A spraying drone needs a light cover over its electronics. Heights are from the top face of the hub's upper plate, radii from the centre axis.

What it must clear:
- the plate itself, radius 104
- six arms, 16 mm wide, with top faces at -1.5
- a satellite receiver, 54 mm across, on the axis, its top at 73 and its top edge rounded to a radius of 5 mm
- a radio receiver reaching radius 90 at a height of 13, with aerial tips at radius 83 and height 34

Two printed lugs, each 41 mm wide and up to 11 mm high, stand at x = ±95 and are glued to the cover's inside; we shape their faces to suit it. Screws into the lugs come from below.

Propeller tips pass at radius 212. The cover sees rotor wash, spray mist and sun, and must let radio and satellite signals through. The college would like it to look like a football. We build 30 a year.

Signals must pass, so metal is out. ABS sheet, vacuum-formed over one tool and painted against sun and spray, suits 30 a year.

The shape is a cap of a 224 mm ball, 83 mm high and 216 mm across its rim. The rim sits just above the arms and leaves about 1.5 mm to the hub plate where a seam dips in. Over the satellite receiver nearly 4 mm remains, even under a seam. The cap is less than half a ball, so its wall still leans inwards by 15 degrees at the rim, which helps it off the tool.

The football's seams are grooves 1.2 mm deep and 5 mm wide. The formed wall is 1.05 mm thick; over 584 cm² that makes about 64 g. The rim is a plain trimmed edge without holes, because the glued lugs take the screws.

The model, in CadQuery:

```python
"""Dome. Its rim is at z = 0, which is 1.2 mm below the top face of the hub's upper plate."""

import math
from itertools import combinations
import cadquery as cq

DOME_R, DOME_H, DOME_T = 112, 83, 1.05
SEAM_W, SEAM_DEPTH = 5, 1.2
TOOL_RISE = 6  # the forming tool goes on below the rim
PANEL_TURN = (348, 28, 60)  # how the football's pattern lies: about z, y and z again


def polar(r, angle):
    return r * math.cos(math.radians(angle)), r * math.sin(math.radians(angle))


def football_seams():
    """The ninety edges of a truncated icosahedron, as pairs of unit vectors."""
    rise = math.atan(0.5)
    poles = [(0, 0, 1), *[(*polar(math.cos(rise), a), math.sin(rise)) for a in range(0, 360, 72)]]
    turn = cq.Location()
    for axis, angle in zip([(0, 0, 1), (0, 1, 0), (0, 0, 1)], PANEL_TURN):
        turn = turn * cq.Location((0, 0, 0), axis, angle)
    poles = [cq.Vector((turn * cq.Location(p)).toTuple()[0]) for p in poles]
    poles += [p * -1 for p in poles]
    knots = [(a * 2 + b).normalized() for a in poles for b in poles if 0.4 < a.dot(b) < 0.5]
    return [(a, b) for a, b in combinations(knots, 2) if a.dot(b) > 0.9]


def football(sink, low):
    """The dome's face, sink under the outside, as a solid from the height low up. The rim is at z = 0."""
    r, centre = DOME_R - sink, cq.Vector(0, 0, DOME_H - DOME_R)
    seams = [(a, b) for a, b in football_seams() if centre.z + r * max(a.z, b.z) > low - SEAM_W]
    knots = {tuple(round(c, 6) for c in k.toTuple()): k for seam in seams for k in seam}.values()
    ball = cq.Workplane("XY", origin=centre.toTuple()).sphere(r, angle1=-30).val()
    grooves = []
    for a, b in seams:
        axis = a.cross(b)
        vee = (
            cq.Workplane(cq.Plane(centre, a, a.cross(axis)))
            .polyline([(r - SEAM_DEPTH, 0), (r + SEAM_DEPTH, -SEAM_W), (r + SEAM_DEPTH, SEAM_W)])
            .close()
        )
        grooves.append(vee.revolve(math.degrees(a.getAngle(b)), (0, 0, 0), (0, 1, 0)).val())
    cones = [
        cq.Solid.makeCone(0.6, SEAM_W + 1, 2 * SEAM_DEPTH + 0.1, centre + k * (r - SEAM_DEPTH - 0.1), k)
        for k in knots
    ]
    ball = ball.cut(*cones).clean().cut(*grooves).clean()
    above = cq.Workplane("XY", origin=(0, 0, low)).box(3 * DOME_R, 3 * DOME_R, 2 * DOME_R, centered=(True, True, False))
    return cq.Workplane(obj=ball).intersect(above)


dome = football(0, 0).cut(football(DOME_T, -TOOL_RISE))

result = dome
```
